Each track runs round a frame with two upright side plates. This is the one next to the hull; it passes all the frame's load to the hull.

Coordinates are x forward from the rear idler's axle and z up from the ground, in mm. M16 bolts hold four rollers at x 220, 420, 620 and 830, z 101. The rear idler's M16 bolt sits at (0, 136), and that wheel must come out backwards. Pads of 130 × 48 join the plate to the hull at (170, 175), (740, 260) and (950, 190). A roof is welded on, from (354, 259) over a ridge at (517, 374) to (1002, 275). Guide bars lie at x 905 to 1150, between z 123 and 214. The drive, with its 220 mm flange on (182, 365), must draw out sideways. The track's inner face is at z 36 below, and mud must be able to fall out.

Loads: 3.7 kN at a roller, 8.6 kN forward and up at the idler, 9.8 kN from the tensioner. 240 a year.

Everything on this plate is a position in one plane, so it is a flat 10 mm S355 blank, laser-cut with all its holes. The cut sets the wheels in line without a jig.

The rear idler's bolt sits in a 17.5 mm slot that is open to the rear. The track pulls the bolt forward into the closed end. If the clamping slips, the bolt bears on the plate with 8.6 kN ÷ (16 × 10) = 54 MPa.

Between the rollers the lower edge is at z 98, which leaves 62 mm above the track for mud to escape. Round each roller bolt a lug of 28 mm radius reaches lower, to z 73. The top edge peaks at z 379, 6 mm above the roof's ridge, as a ledge for the weld. Behind the ridge it dips to z 207, which is 48 mm below the drive's flange, so the drive comes out with the frame in place. The edges are broken with a grinder before painting.

The part in FreeCAD (millimetres):

```python
"""Inner plate, drawn lying flat: x runs forward from the rear idler's axle, y is the height above the ground, and z runs through the thickness from its middle."""

import math

import FreeCAD as App
import Part
from FreeCAD import Vector

CLEAR = {3: 3.4, 4: 4.5, 5: 5.5, 6: 6.6, 8: 9, 10: 11, 12: 13.5, 16: 17.5}  # clearance holes, ISO 273 medium
WALL = 10
CARCASS = 20
LUG = 16
RUN_Z = CARCASS + LUG
ROLLER_D = 130
REAR_IDLER_D = 200
ROLLERS = [(x, RUN_Z + ROLLER_D / 2) for x in (220, 420, 620, 830)]
REAR_IDLER = (0, RUN_Z + REAR_IDLER_D / 2)
PLATE_PEAK, PLATE_DIP, PLATE_NOSE = (517, 380), (272, 207), (1195, 241)
PLATE_OUTLINE = [(-62, 112, 10), (-10, 68, 50), (148, 68, 20), (178, 98, 20), (875, 98, 200), (PLATE_NOSE[0], 76, 80), (*PLATE_NOSE, 70),
                 (*PLATE_PEAK, 20), (*PLATE_DIP, 200), (-10, PLATE_DIP[1], 50), (-62, 160, 10)]


def outline(corners):
    """A face through corners (x, y, radius)."""
    points = [Vector(x, y, 0) for x, y, radius in corners]
    arcs = []
    for i, (x, y, radius) in enumerate(corners):
        corner = points[i]
        back = (points[i - 1] - corner).normalize()
        ahead = (points[(i + 1) % len(points)] - corner).normalize()
        half = back.getAngle(ahead) / 2
        length = radius / math.tan(half)
        middle = corner + (back + ahead).normalize() * (radius / math.sin(half) - radius)
        arcs.append((corner + back * length, middle, corner + ahead * length))
    edges = []
    for i, (start, middle, end) in enumerate(arcs):
        edges.append(Part.Arc(start, middle, end).toShape())
        edges.append(Part.LineSegment(end, arcs[(i + 1) % len(arcs)][0]).toShape())
    return Part.Face(Part.Wire(edges))


def slot_face(x, y, length, width):
    """A slot centred on (x, y), with length between the centres of its ends."""
    a, b, r = x - length / 2, x + length / 2, width / 2
    return Part.Face(Part.Wire([
        Part.LineSegment(Vector(a, y - r, 0), Vector(b, y - r, 0)).toShape(),
        Part.Arc(Vector(b, y - r, 0), Vector(b + r, y, 0), Vector(b, y + r, 0)).toShape(),
        Part.LineSegment(Vector(b, y + r, 0), Vector(a, y + r, 0)).toShape(),
        Part.Arc(Vector(a, y + r, 0), Vector(a - r, y, 0), Vector(a, y - r, 0)).toShape(),
    ]))


def track_plate(slot):
    bottom = Vector(0, 0, -WALL / 2)
    up = Vector(0, 0, WALL)
    plate = outline(PLATE_OUTLINE).translated(bottom).extrude(up)
    bosses = [Part.makeCylinder(28, WALL, Vector(x, y, -WALL / 2)) for x, y in ROLLERS]
    plate = plate.multiFuse(bosses).removeSplitter()
    for x, y in ROLLERS:
        plate = plate.cut(Part.makeCylinder(CLEAR[16] / 2, 2 * WALL, Vector(x, y, -WALL)))
    opening = slot_face(REAR_IDLER[0] - 50, REAR_IDLER[1], 100, slot)
    return plate.cut(opening.translated(bottom * 2).extrude(up * 2))


result = track_plate(CLEAR[16])
Part.show(result)
```
